This cover closes the battery bay in the belly of a small toy, over three AAA cells. It must open only with a tool, and its screw must stay with it when it is off. 200,000 a year.

Origin: centre of the bay on the outer face; x along the cells, z into the toy.

- Recess: x ±25.35, y ±16.8, 1.3 deep. The cells start 0.4 above it.
- At +x the recess continues to x = 33.05, 7.4 wide and 3.4 deep. A pilot for a 2.2 mm thread-forming screw stands there at x = 28.95, y = 0.
- At -x there are two windows, 5.1 wide, at y = ±12, open to x = -26.45 and up to z = 3.05. Beyond them, pockets run on to x = -28.75 above a ledge 1.4 thick.
- Screw: head 4.2 x 1.83; under it a neck 1.5 in diameter and 3 long, then the 2.2 thread.

Nothing may stand proud of the outer face. Users open it by hand once the screw is loose.

One screw is enough if the other end hooks in. Two tabs, 4.6 mm wide, pass through the windows and reach 1.75 mm over the ledge. They go in first, and the door then swings shut.

The door is moulded ABS in a straight pull. Its plate is 50.2 x 33.2 x 1.3 mm, flush with the belly and 0.2 mm clear at the sides. At the screw it thickens to a 3.4 mm lug. A 2 mm deep counterbore sinks the 1.83 mm head below the surface and leaves 1.4 mm of plastic under it.

The hole through that plastic is 1.8 mm, smaller than the thread. The screw is driven through once; then its 1.5 mm neck turns freely and the thread cannot fall back out.

The lug stops 0.8 mm short of the recess's end. That gap takes a fingernail, and also the stub of the moulding gate.

The part in CadQuery (millimetres):

```python
"""Door."""

import math
import cadquery as cq

FLOOR = 1.4
SCREW_HEAD_D = 4.2
PILOT_D = 1.8
AAA = (10.3, 44.3, 3)
BAY_WALL, DOOR_T, CELL_GAP = 1.4, 1.3, 0.4
CONTACT_T = 0.4
CONTACT_PIP_H = 0.5
CELL_SPRING_L = 3.9


def slope(height, degrees):
    return abs(height) * math.tan(math.radians(degrees))


def block(x, y, z, draft):
    """A rib, wall or pocket of the sizes x, y at z[0], narrowing toward z[1]."""
    return (
        cq.Workplane("XY", origin=((x[0] + x[1]) / 2, (y[0] + y[1]) / 2, z[0]))
        .rect(x[1] - x[0], y[1] - y[0])
        .extrude(z[1] - z[0], taper=draft)
    )


def bay(cell):
    """Half length and half width inside."""
    d, length, count = cell
    pitch = d + CELL_GAP
    half = (length + 2 * CONTACT_T + CONTACT_PIP_H + CELL_SPRING_L) / 2
    return half, count * pitch / 2 + 0.15


DOOR_LUG = 3.3
DOOR_SCREW, DOOR_SEAT, DOOR_BOSS, DOOR_TAB_W, DOOR_TAB_IN, DOOR_TAB_Z = 4.2, 2, 3.4, 4.6, 4.2, FLOOR + 0.2

cell = AAA

half, wide = bay(cell)
lid = block((-half - 0.3, half + 0.4), (-wide - 0.4, wide + 0.4), (0, DOOR_T), 2)
lid = lid.union(block((half + 0.25, half + DOOR_SCREW + DOOR_LUG), (-3.5, 3.5), (0, DOOR_BOSS), 1))

root = -half - BAY_WALL - 0.05
hook = [(root + x, DOOR_TAB_Z + z) for x, z in ((0, 0), (-2, 0), (-2, 0.9), (-1.6, 1.15), (1.15, 1.15))]
outline = [(-half + 0.5, 0), (root, 0), *hook, (root + 1.3, DOOR_T), (-half + 0.5, DOOR_T)]
for y in (wide - DOOR_TAB_IN, -wide + DOOR_TAB_IN):
    lid = lid.union(
        cq.Workplane("XZ", origin=(0, y, 0)).polyline(outline).close().extrude(DOOR_TAB_W / 2, both=True)
    )

screw = cq.Workplane("XY", origin=(half + DOOR_SCREW, 0, 0))
seat = screw.circle((SCREW_HEAD_D + 0.4) / 2 + slope(DOOR_SEAT, 1)).extrude(DOOR_SEAT, taper=1)
pilot = screw.circle(PILOT_D / 2).extrude(DOOR_BOSS)  # narrower than the thread, which keeps the screw in the door

result = lid.cut(seat).cut(pilot)
```
